A coil spring presses each drive wheel of a small indoor robot onto the floor. This part holds one end of the spring; each robot needs four, 12,000 a year.
- Spring: 30 mm outside, 23 mm inside, closed ends, about 90 mm long when fitted.
- It stands between two flat faces 96 mm apart at rest: a swinging arm 30 mm wide, and a fixed deck. Each face has one M3 thread on the spring's axis.
- The arm tilts 7.5 degrees either way, and the spring must not walk off or scrape metal.
- Force: 144 N at rest, 242 N with the wheel fully raised.
- The same part serves both ends.

The spring needs a flat to press on and something inside it to keep it central while the arm tilts. One nylon moulding does both, and keeps steel coils off the arm.

The flange is 30 mm across, as wide as spring and arm, and 3 mm thick, so two seats leave the 90 mm the spring wants. The coil bears on the ring between 23 and 30 mm: 242 N on 291 mm² is 0.8 MPa.

A spigot 9 mm high above the flange centres the coil. It is 22.6 mm at its root, 0.2 mm clear all round, and tapers to 21.2 mm, which leads the spring on and releases the part from the mould. It is hollow, so no section is much thicker than the flange, and the M3 screw's head sits inside on the floor. The screw passes a 3.4 mm hole.

The part in CadQuery (millimetres):

```python
"""Spring seat."""

import cadquery as cq

SPRING_D = 30
SEAT_T = 3
SEAT_SPIGOT = (22.6, 12)

r, high = SEAT_SPIGOT[0] / 2, SEAT_SPIGOT[1]

result = (
    cq.Workplane("XZ")
    .polyline([
        (3.4 / 2, 0),
        (SPRING_D / 2, 0),
        (SPRING_D / 2, SEAT_T),
        (r, SEAT_T),
        (r - 0.7, high),
        (r - 2.4, high),
        (r - 2.7, SEAT_T),
        (3.4 / 2, SEAT_T),
    ])
    .close()
    .revolve(360, (0, 0, 0), (0, 1, 0))
)
```
